This is the rigid middle of a robotic mower's driven wheel, seen from outside and used in mud, sun and wet grass; it carries a soft lugged tread, 220 mm over the lugs and 44 mm wide, which must not creep round it. Taking the wheel's mid-plane as zero and outwards as positive, a steel hexagon 18 mm across flats reaches from -22 to -2, and a 10 mm shaft goes on to +3.5, where an M5 screw and a 15 x 1 mm washer hold the wheel. A five-sided cap lies at +19.5, hooks under the washer's edge and has two pegs, 2.5 mm thick and 1.5 long, 144° apart at 16 mm radius. The wheel may see 88 N and 7.5 N m; we need 60,000 a year.

Polypropylene suits this wheel because it is tough and a TPE tread can be moulded onto it and bonds. The rim has a radius of 97 mm, and ten 4 mm holes through its side let the tread flow in and lock.

The hexagonal socket is 20 mm deep and narrows by draft from 18.5 to 18.1 mm. If its six flats bore over their whole depth, 7.5 N m would put about 5 MPa on them. But the steel hexagon has no draft, so it bears first at the narrow end: over 10 mm of length that makes about 9 MPa, and more at the corners. Polypropylene yields near 30 MPa, so it bears this, though the corners will bed in and add a little play. The web outside it is 5.5 mm thick at its middle and ends level with the shaft there, so the washer clamps on metal and the screw does not loosen as the plastic creeps. The washer rests on a pad of only 13.1 mm, which leaves its edge free for the cap's hooks. Five peg holes let the cap go on in any of five positions.

Five spokes stand between pockets 20 mm deep. The 2.5 mm wall follows the pockets, and ribs behind the spokes run out to the rim.

CAD program (CadQuery, mm):

```python
"""Wheel centre."""

import math
import cadquery as cq

WALL = 3  # web round the washer's pad
WHEEL_W = 44
RIM_R = 97
CENTRE_R = 82.5
SPOKES = 5
SPOKE_W = 18
POCKET_R = (25, 74)
POCKET_DEPTH = 20
THIN, LEAST = 2.5, 0.55  # wall of rim, face and pockets; draft of faces that fit
AXLE_D = 10
HUB_AF = 18
HUB_L = 20
WEB_L = 5.5
CAP_PEG_R = 16


def tan(degrees):
    return math.tan(math.radians(degrees))


def polar(r, angle, centre=(0, 0)):
    return centre[0] + r * math.cos(math.radians(angle)), centre[1] + r * math.sin(math.radians(angle))


def downward(x, z):
    """A workplane at (x, 0, z) that faces down."""
    return cq.Workplane(cq.Plane((x, 0, z), (1, 0, 0), (0, 0, -1)))


def block(w, l, r, z0, z1, x, draft):
    """A block of w x l with corners r at z0, which narrows by its draft down to z1."""
    outline = cq.Sketch().rect(w, l).vertices().fillet(r)
    return downward(x, z0).placeSketch(outline).extrude(z0 - z1, taper=draft)


def rib(x0, x1, t, z0, z1, draft=0.6):
    """A rib of thickness t at z0, from x0 to x1."""
    return downward((x0 + x1) / 2, z0).rect(x1 - x0, t).extrude(z0 - z1, taper=draft)


def peg(d, z0, z1, at=(0, 0), draft=1.0):
    """A round boss or core pin of diameter d at z0, which narrows by its draft toward z1."""
    high = abs(z1 - z0)
    return cq.Solid.makeCone(d / 2, d / 2 - high * tan(draft), high, cq.Vector(*at, z0), cq.Vector(0, 0, z1 - z0))


def circle_of(r, angles, centre=(0, 0)):
    return [polar(r, a, centre) for a in angles]


def pocket_outline(out, z):
    """The outline at z of the pocket between two spokes, about +x, set out by so much."""
    half = 180 / SPOKES
    sine = math.sin(math.radians(half))
    normal = 90 + half

    # round nose toward the hub
    nose_r = (POCKET_R[0] - SPOKE_W / 2 / sine) / (1 / sine - 1)
    nose = ((SPOKE_W / 2 + nose_r) / sine, 0)
    nose_r += out

    # corners of radius 7 at the rim
    corner_at = POCKET_R[1] - 7
    turn = half - math.degrees(math.asin((SPOKE_W / 2 + 7) / corner_at))
    low, high = polar(corner_at, -turn), polar(corner_at, turn)
    corner_r = 7 + out
    outer_r = POCKET_R[1] + out
    middle = (turn + normal) / 2

    return (
        cq.Workplane("XY", origin=(0, 0, z))
        .moveTo(*polar(nose_r, -normal, nose))
        .lineTo(*polar(corner_r, -normal, low))
        .threePointArc(polar(corner_r, -middle, low), polar(outer_r, -turn))
        .threePointArc((outer_r, 0), polar(outer_r, turn))
        .threePointArc(polar(corner_r, middle, high), polar(corner_r, normal, high))
        .lineTo(*polar(nose_r, normal, nose))
        .threePointArc((nose[0] - nose_r, 0), polar(nose_r, -normal, nose))
        .close()
        .val()
    )


def wheel_pocket(out, z0, z1, draft):
    """The pocket from z0 down to z1, narrowing by its draft."""
    sections = [pocket_outline(out, z0), pocket_outline(out - (z0 - z1) * tan(draft), z1)]
    return cq.Workplane(obj=cq.Solid.makeLoft(sections, True))


def repeated(tool, start):
    """A tool about +x, repeated round the wheel from the start angle."""
    return cq.Workplane().newObject(
        [tool.val().rotate(cq.Vector(0, 0, 0), cq.Vector(0, 0, 1), start + 360 * k / SPOKES) for k in range(SPOKES)]
    )


TREAD_KEYS = circle_of(89, range(0, 360, 36))

top = WHEEL_W / 2
face, side = top - 2.5, top - 3
spokes = 90
between = spokes + 180 / SPOKES
seat = HUB_L - top

profile = [
    (0, face), (CENTRE_R - 6.5, face), (CENTRE_R - 4.5, top), (CENTRE_R - 1, top),
    (CENTRE_R, top - 1), (CENTRE_R, side), (RIM_R, side), (RIM_R + 0.7, -top), (RIM_R - 1.8, -top),
    (RIM_R - THIN, side - THIN), (CENTRE_R - 2, side - THIN), (CENTRE_R - 2.6, top - 3.6),
    (CENTRE_R - 3.8, top - 3.6), (CENTRE_R - 5.5, face - THIN), (0, face - THIN),
]
wheel = cq.Workplane("XZ").polyline(profile).close().revolve(360, (0, 0, 0), (0, 1, 0))

# pocket walls, hub, spoke grooves' backs and ribs
wheel = (
    wheel
    .union(repeated(wheel_pocket(THIN, face - 1, face - POCKET_DEPTH - THIN, 7), between))
    .union(cq.Workplane(obj=peg(27.6, face - 1, -top, draft=0.6)))
    .union(repeated(block(48, 8.6, 4.2, face - 1, face - 5, 48, 5), spokes))
    .union(repeated(rib(12, RIM_R - 1.2, 2.2, side - 0.3, -10), spokes))
)

# pockets and spoke grooves
wheel = (
    wheel
    .cut(repeated(wheel_pocket(0, face + 0.01, face - POCKET_DEPTH, 7), between))
    .cut(repeated(block(44, 4.6, 2.2, face + 0.5, face - 2.6, 48, 15), spokes))
)

# washer's pad, hexagon, axle, tread keys and cap pegs
pad = cq.Workplane(obj=peg(21.6, face, seat + WALL, draft=0.6)).cut(
    cq.Workplane(obj=peg(13.2, seat + WALL, seat + WEB_L))
)
hexagon = (
    cq.Workplane("XY", origin=(0, 0, -top))
    .polygon(6, 2 * (HUB_AF + 0.5) / math.sqrt(3))
    .extrude(seat + top, taper=LEAST)
)
keys = cq.Workplane("XY", origin=(0, 0, side - THIN)).pushPoints(TREAD_KEYS).circle(2).extrude(THIN)
cap_pegs = cq.Workplane().newObject(
    [peg(2.8, face, face - 1.8, at) for at in circle_of(CAP_PEG_R, range(90, 450, 360 // SPOKES))]
)
wheel = (
    wheel
    .cut(pad)
    .cut(hexagon)
    .cut(cq.Workplane(obj=peg(AXLE_D + 0.35, seat, seat + WEB_L, draft=LEAST)))
    .cut(keys)
    .cut(cap_pegs)
)

result = wheel
```
